A threaded ring that clamps the outer rings of a ball screw's bearing pair and also centres the motor kit. x starts at the housing's bearing shoulder.

Requirements:
- Bearing pair: outer rings 24 to 30 mm across, ending at x 18, or slightly less for a narrow pair. The inner rings turn and must stay free.
- Housing: M36 × 1 thread from x 20 to 27, then a 46 H7 register to the motor face at x 30.
- Motor kit: 46 mm recess over a boss standing 3 mm out.
- Turning inside: a lock nut 18 mm across, and from x 30.5 outward a coupling hub 30 mm across.
- Thrust 810 N toward the motor.
- Must be tightened from the motor side.
- No copper or zinc alloys. 3,000 a year.

Everything here but the spanner's holes is round about one axis, so the ring is turned from bar. Stainless 303 cuts freely, needs no coating and keeps to the ban on copper and zinc alloys.

The ring is 15 mm long. Its nose, 29 mm outside and 24 inside, presses only on the outer ring. After the chamfer it bears on about 172 mm², so 810 N gives 5 MPa. The M36 × 1 thread starts with a chamfer and ends in a relief before the collar.

The collar is 45.97 mm across and 5 mm long. Part of it sits in the housing's register and 3 mm stand out as the motor's boss. It stays 1 mm off the register's floor, so the nose still clamps a narrow bearing pair. Nose, thread and collar are turned in one chucking, which keeps them true to each other.

A recess 32 mm across and 3.5 deep clears the coupling hub by 1 mm all round. Four 3 mm holes on a 40 mm circle take a pin spanner.

CAD program (FreeCAD, mm):

```python
"""Bearing ring. x from its nose on the outer rings."""

import math
import FreeCAD as App
import Part
from FreeCAD import Vector

DRILL_POINT = 140
LEAD_IN = 0.4  # chamfer on seats and edges
JOURNAL_D = 10
FIXED_BEARING = (JOURNAL_D, 30, 9, 16.4, 24, 5.5)  # 7200 B, a pair back to back
PAIR_L = 2 * FIXED_BEARING[2]
DRIVE_T = 30
BOSS_D, BOSS_H = 46, 3
RING_RECESS_D, SPANNER_PCD, SPANNER_D = 32, 40, 3
REGISTER_PLAY = 0.03
RING_THREAD_D = 36
RING_BORE = 24
RING_NOSE_D, RING_NOSE_L, RING_RELIEF, RING_RELIEF_D = 29, 2.5, 2, 34.4
RING_COLLAR, RING_RECESS, SPANNER_DEEP = 5, 3.5, 3
RING_L = DRIVE_T + BOSS_H - PAIR_L


def point_length(d):
    return d / 2 / math.tan(math.radians(DRILL_POINT / 2))


def drilled(d, depth, start):
    """A blind hole from start towards -x, with its drill point."""
    into = Vector(-1, 0, 0)
    hole = Part.makeCylinder(d / 2, depth, start, into)
    point = Part.makeCone(d / 2, 0, point_length(d), start + into * depth, into)
    return hole.fuse(point)


def turned(outline):
    """A round body about x from its outline (x, diameter)."""
    points = [Vector(x, d / 2, 0) for x, d in outline]
    face = Part.Face(Part.makePolygon(points + points[:1]))
    return face.revolve(Vector(0, 0, 0), Vector(1, 0, 0), 360)


collar, boss, c = RING_L - RING_COLLAR, BOSS_D - REGISTER_PLAY, LEAD_IN
ring = turned([
    (0, RING_BORE), (0, RING_NOSE_D - 2 * c), (c, RING_NOSE_D), (RING_NOSE_L, RING_NOSE_D),
    (RING_NOSE_L, RING_RELIEF_D), (RING_NOSE_L + (RING_THREAD_D - RING_RELIEF_D) / 2, RING_THREAD_D),
    (collar - RING_RELIEF, RING_THREAD_D), (collar - RING_RELIEF, RING_RELIEF_D), (collar, RING_RELIEF_D),
    (collar, boss - 2 * c), (collar + c, boss), (RING_L - c, boss), (RING_L, boss - 2 * c),
    (RING_L, RING_RECESS_D), (RING_L - RING_RECESS, RING_RECESS_D), (RING_L - RING_RECESS, RING_BORE),
])
r = SPANNER_PCD / 2
for y, z in [(r, 0), (0, r), (-r, 0), (0, -r)]:
    ring = ring.cut(drilled(SPANNER_D, SPANNER_DEEP, Vector(RING_L, y, z)))

result = ring
Part.show(result)
```
